This hanger links a knife bearing to a hook in a livestock scale. There are four in each scale, so 600 a year, all alike although they do two jobs.

Measured from the bearing's centre, the hook's seat is 43 mm away. The bearing is a hard ring, 8 mm wide and 25 mm outside, ground 0.07 mm over that size and pressed in.

Job one: it hangs from a fixed flat hook, 8 mm wide and 12 mm deep below the seat, with a tip that rises 8 mm above it. It must lift on and off over that tip. The hook's slot is 12 mm wide.

Job two: it carries a hook of 12 mm rod, bent to a radius of 15 mm at the rod's centre, with a straight 14 mm tip that slopes down at 40°. The hook goes in tip first, and the M12 thin nut already on its shank stays below the hanger.

The load is 3,000 N, with 4,500 N as the limit. The next knife, with its own hanger, is 65 mm to one side, so stay within 30 mm of the centre line. Outdoors, damp, greased at the bearing.

Both hooks have to fit one window. The flat hook with its tip needs 20 mm of height, and the rod hook's bend and tip need about 21.3 mm to pass through the 8 mm plate. A window 28 mm wide and 22.5 mm high passes both, and it narrows to a round end of 7 mm radius that centres either hook.

I make it from 8 mm S355 plate, as wide as the ring, which leaves 2 mm on each side in the flat hook's slot. The outline is 48 mm wide at the bearing and tapers with the window. The legs are 10 mm wide at the top of the window and 7.9 mm where the window starts to taper: 3,000 / (2 × 7.9 × 8) = 24 MPa. The 9 mm of metal behind the seat bends more, at roughly 80 MPa, or 120 at the limit.

Laser cutting gives the outline and window. The ring's seat is then reamed to 25 mm for the press fit, and masked when the plate is painted.

The part in CadQuery (millimetres):

```python
"""Short stirrup."""

from math import acos, atan2, cos, hypot, sin
import cadquery as cq

BIG_RING = 25
RING_W = 8
STIRRUP_W, STIRRUP_EYE, SHORT_DROP = 48, 7, 43


def shield(width, top, knee, eye, r, corner):
    """Square at the top, tapering from the knee to a round end of radius r about y = eye."""
    a = atan2(knee - eye, width / 2) - acos(r / hypot(width / 2, knee - eye))
    side = [(r * cos(a), eye + r * sin(a)), (width / 2, knee), (width / 2, top)]
    points = side + [(-x, y) for x, y in reversed(side)]
    return (
        cq.Workplane("XY")
        .polyline(points)
        .threePointArc((0, eye - r), points[0])
        .close()
        .extrude(RING_W / 2, both=True)
        .edges("|Z")
        .filter(lambda e: e.Center().y > eye)
        .fillet(corner)
    )


drop = SHORT_DROP

eye = STIRRUP_EYE - drop
window = shield(STIRRUP_W - 20, -BIG_RING / 2 - RING_W, eye + 11, eye, STIRRUP_EYE, 2)

result = (
    shield(STIRRUP_W, 28, eye + 14, eye, STIRRUP_EYE + 9, 4)
    .cut(window)
    .faces(">Z")
    .workplane(origin=(0, 0, 0))
    .hole(BIG_RING)
)
```
